The left outer wing of a model aircraft is a foam shell, open below. This part closes it, forms the lower skin and supports what lies inside.

Take the leading edge at the inner joint as zero, out, aft and up. The opening runs from the joint to 507 mm out. Its front edge goes from 8 mm aft at the joint to 243 mm at the outer end, its rear edge from 215 to 290 mm. Along the front, rear and outer edges is a ledge 3 mm wide, set 4 mm inside the lower surface.

Two 10 mm tubes have their undersides at height 0: one 58 mm aft, ending 86 mm out, the other 192 mm aft, ending 286 mm out. The wing's surface is 8 to 11 mm below them. A servo also lies at height 0, from 146 to 176 mm out and 146 to 175 mm aft. It is glued to this part and reacts up to 0.42 N m. Quantity: 2000 a year.

The cover completes a foam wing, so it is the same bead foam, steamed in a two-part mould. Both then give alike under load, and one glue suits the whole seam.

The skin is 3.9 mm thick in a 4 mm recess, and the outline is 0.1 mm smaller than the opening along its front, rear and outer edges. That leaves a glue line and keeps the lower surface flush.

On its inner side two webs, 6 mm wide, rise to height 0 and touch the tubes from below. With the shell above, they hold each tube on both sides, so the tubes can't press through the thin skin.

A block of 26 x 27 mm rises to the same height under the servo. It gives the glue about 700 mm² and brings the servo's reaction into the skin over that area. Everywhere else the cover is plain skin, to save mass.

The part in build123d (millimetres):

```python
"""Left wing cover. x runs out from the aircraft's middle, so the inner joint lies at x = 408; y (aft) and z (up) start at the brief's zero."""

import functools
import math
from bisect import bisect
from build123d import *

ROOT_X, CRANK_X, TIP_X = 208, 408, 975
ROOT_CHORD, TIP_Y, TIP_Z = 308, 383, 20.5
THICKNESS, CAMBER, REFLEX_AT = 0.113, 1.48, 0.88  # reflexed aerofoil
EDGE = 2.6  # blunt trailing edges, so that the beads fill them
INNER_PLAN = [(30, -52, 282), (110, -32, 293), (150, -19, 299), (180, -10, 304), (ROOT_X, 0, ROOT_CHORD), (235, 5, 310), (260, 5, 311),
              (300, 0, 310), (340, -6, 308), (370, -7, 306), (CRANK_X, 0, ROOT_CHORD)]  # x, leading edge, trailing edge
OUTER_PLAN = [(CRANK_X, 0, 0), (440, 10, 0.3), (480, 25, 0.7), (540, 49, 1.4), (600, 74, 2.1), (720, 128, 3.9), (850, 190, 6.8), (900, 221, 8.1),
              (930, 249, 9), (950, 275, 9.6), (965, 307, 10.2), (972, 338, 10.5), (TIP_X, 370, 10.6)]  # x, leading edge, washout
WING_STATIONS = [*range(CRANK_X, 860, 32), 882, 904, 922, 937, 949, 958, 965, 970, 973, TIP_X]
GAP = 0.1  # glue line round a seated piece
FRONT_TUBE_Y = 58
REAR_TUBE_Y = 192
FRONT_TUBE = 286
REAR_TUBE = 486
SKIN = 4
SPAR_WEB = 6
WING_COVER = [(CRANK_X - 5, 6), (440, 18), (600, 81), (720, 135), (850, 196), (915, 243), (915, 290), (CRANK_X - 5, 214)]
SERVO_X = 584
SERVO_Y = 168
ARM_SLOT = (582, 593, 152, 181)
WING_SERVO = (29, 13, 30)
WING_NOSE = 7
KEEP = Mode.INTERSECT
TUBE_YS = (FRONT_TUBE_Y, REAR_TUBE_Y)


def plan(z):
    return Plane.XY.offset(z)


def shape(plane, points, r=0):
    points = list(points)
    area = sum(a[0] * b[1] - a[1] * b[0] for a, b in zip(points, points[1:] + points[:1]))
    face = Face(Wire.make_polygon([(*p, 0) for p in points[::1 if area > 0 else -1]]))
    return plane * (face.fillet_2d(r, face.vertices()) if r else face)


def rect(plane, u0, u1, v0, v1, r=0):
    return shape(plane, [(u0, v0), (u1, v0), (u1, v1), (u0, v1)], r)


def between(rows, at):
    """A row between the given ones, on curves that don't overshoot them."""
    xs = [r[0] for r in rows]
    k = min(max(bisect(xs, at) - 1, 0), len(rows) - 2)

    def rate(i, j):
        return (rows[i + 1][j] - rows[i][j]) / (xs[i + 1] - xs[i])

    def slope(i, j):
        if i in (0, len(rows) - 1):
            return rate(min(i, len(rows) - 2), j)
        p, q, a, b = rate(i - 1, j), rate(i, j), xs[i] - xs[i - 1], xs[i + 1] - xs[i]
        return 3 * (a + b) / ((2 * b + a) / p + (b + 2 * a) / q) if p * q > 0 else 0

    h = xs[k + 1] - xs[k]
    t = (at - xs[k]) / h
    return [(1 + 2 * t) * (1 - t) ** 2 * rows[k][j] + t * (1 - t) ** 2 * h * slope(k, j) + t * t * (3 - 2 * t) * rows[k + 1][j]
            + t * t * (t - 1) * h * slope(k + 1, j) for j in range(1, len(rows[0]))]


def steps(a, b, count):
    return [a + (b - a) * k / count for k in range(count + 1)]


def half_thickness(u):
    return 1.4845 * math.sqrt(u) - 0.63 * u - 1.758 * u ** 2 + 1.4215 * u ** 3 - 0.518 * u ** 4


def foil(point):
    """An aerofoil through point(p): p runs from -1 at the lower trailing edge round the nose to 1 at the upper."""
    points = [point(p) for p in steps(-1, 1, 24)]
    return Wire([Edge.make_spline(points, parameters=steps(-1, 1, 24)), Edge.make_line(points[-1], points[0])])


def chord(x):
    """Leading edge, trailing edge, the trailing edge's height and the chord's slope."""
    if x <= CRANK_X:
        return (*between(INNER_PLAN, x), 0, 0)
    out, (lead, washout) = (x - CRANK_X) / (TIP_X - CRANK_X), between(OUTER_PLAN, x)
    return lead, ROOT_CHORD + (TIP_Y - ROOT_CHORD) * out, TIP_Z * out, math.tan(math.radians(washout))


def chord_z(x, y):
    lead, trail, z, slope = chord(x)
    return z - slope * (trail - y)


def wing_point(x, p):
    lead, trail = chord(x)[:2]
    u, thick = p * p, math.hypot(THICKNESS * (trail - lead), 3)
    y = lead + u * (trail - lead)
    return Vector(x, y, chord_z(x, y) + thick * CAMBER * u * (1 - u) * (REFLEX_AT - u) + math.copysign(thick * half_thickness(u) + EDGE / 2 * u, p))


@functools.cache
def wing_skin():
    return Solid.make_loft([foil(lambda p: wing_point(x, p)) for x in WING_STATIONS])


@functools.cache
def under_skin(x0, x1, way, rise):
    """All that lies under the wing's upper (1) or lower (-1) surface, raised by so much."""
    def section(x):
        top = [wing_point(x, way * p) + Vector(0, 0, rise) for p in steps(0.07, 0.98, 10)]
        a, b = (Vector(x, p.Y, -40) for p in (top[0], top[-1]))
        return Wire([Edge.make_spline(top, parameters=list(range(11))), *Wire.make_polygon([top[-1], b, a, top[0]], close=False).edges()])

    return Solid.make_loft([section(x) for x in steps(x0, x1, 24)])


def cover_face(points, play=0):
    face = shape(plan(-30), points)
    return Face(face.outer_wire().offset_2d(-play, kind=Kind.INTERSECTION)) if play else face


def under_cover(points, way, rise, play=0):
    """Within a cover's outline, all under the upper (1) or lower (-1) skin, raised by so much."""
    with BuildPart() as room:
        extrude(cover_face(points, play), 70, dir=(0, 0, 1))
        add(under_skin(points[0][0] - 2, max(x for x, _ in points) + 2, way, rise), mode=KEEP)
    return room.part


def spar_webs(z):
    """The webs that bed both wing tubes, in plan."""
    return [rect(plan(z), ROOT_X - 9, ROOT_X + tube, y - SPAR_WEB / 2, y + SPAR_WEB / 2) for y, tube in zip(TUBE_YS, (FRONT_TUBE, REAR_TUBE))]


skin = wing_skin()
points = WING_COVER

with BuildPart() as room:
    add(under_cover(points, -1, SKIN - GAP, GAP))
    extrude(spar_webs(0), -25)
    extrude(rect(plan(0), SERVO_X - WING_SERVO[2] + 1, ARM_SLOT[0] - 1, SERVO_Y + WING_NOSE - WING_SERVO[0] + 1, SERVO_Y + WING_NOSE - 1), -25)
with BuildPart() as part:
    add(skin)
    add(room.part, mode=KEEP)

result = part.part
```
